Above a robot's drive motors, this part carries the bearing housing of a swinging arm. Take the arm's vertical axis as origin, X rearward. The part rests on four posts at X -50 and 80, Y ±132, each tapped M8. On top it centres the housing's 60 mm spigot, 10 mm long, under a 96 mm flange with four M6 screws on an 82 mm circle. Two more M8 posts, which hold up a battery deck, stand on it at X 20, Y ±132. Underneath it takes four rubber buffers with M6 studs at X -40 and 80, Y ±103, and a sensor board on two M3 standoffs at Y ±38. Motor plugs and leads, 16 mm wide, rise past it at X ±66 for Y up to 74 either way. Someone leaning on the arm applies 118 N m about Y. 200 a year, indoors.

I start from the leads: at X ±66 they forbid a full rectangle, so the plate becomes an H. The waist is 96 mm wide, as wide as the housing's flange, and stays 10 mm from the plugs. The ends widen to 150 mm from Y 88 outward and run 10 mm past the posts.

The leaning load twists the waist, half to each side. With 59 N m on a 96 x 10 mm section the shear stress is about 59 000 / (0.31 x 96 x 10²) = 20 MPa, low for 6061-T6. The 10 mm also give the M6 threads their length and match the spigot.

The outline is laser cut from plate. The 60 mm seat and all holes follow in one set-up on the mill, so that the arm's axis is true to the posts. The seat's upper edge is chamfered to lead the spigot in, and the outline's corners are rounded to 5 mm.

The model, in CadQuery:

```python
"""Pivot bridge."""

import math
import cadquery as cq

ROCKER_X = 20
ROCKER_REACH = 60
BRACKET_Y = 111
BRACKET_T = 16
BRIDGE_T = 10
BRIDGE_W = 96
BRIDGE_BORE = 60
BRIDGE_CORNER = 5
BRIDGE_X, BRIDGE_Y, BRIDGE_END_W, BRIDGE_EDGE = (-50, 80), 132, 54, 10  # its posts, the width of each end, and what lies beyond a post
BRIDGE_POSTS = [(x, s * BRIDGE_Y) for x in BRIDGE_X for s in (-1, 1)]
REAR_POSTS = [(ROCKER_X, s * BRIDGE_Y) for s in (-1, 1)]
ROCKER_BUFFERS = [(ROCKER_X + sx * ROCKER_REACH, sy * (BRACKET_Y - BRACKET_T / 2)) for sx in (-1, 1) for sy in (-1, 1)]
PIVOT_PCD = 82
ANGLE_HOLES = [(0, -38), (0, 38)]
CLEAR = {3: 3.4, 4: 4.5, 5: 5.5, 6: 6.6, 8: 9}
SIDES = (-1, 1)
LEAD_IN = 0.5


def grid(along, across):
    return [(sx * along / 2, sy * across / 2) for sx in SIDES for sy in SIDES]


def bolt_circle(d):
    return grid(d / math.sqrt(2), d / math.sqrt(2))


def pair(x, y):
    return [(x, -y), (x, y)]


bridge = (  # narrow in the middle, where the motors' leads rise
    cq.Workplane("XY")
    .rect(BRIDGE_W, 2 * BRIDGE_Y)
    .extrude(BRIDGE_T)
    .pushPoints(pair(sum(BRIDGE_X) / 2, BRIDGE_Y + BRIDGE_EDGE - BRIDGE_END_W / 2))
    .rect(BRIDGE_X[1] - BRIDGE_X[0] + 2 * BRIDGE_EDGE, BRIDGE_END_W)
    .extrude(BRIDGE_T)
    .edges("|Z")
    .fillet(BRIDGE_CORNER)
    .faces(">Z")
    .workplane(origin=(0, 0, 0))
    .hole(BRIDGE_BORE)
    .faces(">Z")
    .edges(cq.selectors.RadiusNthSelector(-1))
    .chamfer(LEAD_IN)
)
for d, places in ((CLEAR[8], BRIDGE_POSTS + REAR_POSTS), (6, bolt_circle(PIVOT_PCD) + ROCKER_BUFFERS), (3, ANGLE_HOLES)):
    bridge = bridge.faces(">Z").workplane(origin=(0, 0, 0)).pushPoints(places).hole(d)

result = bridge
```
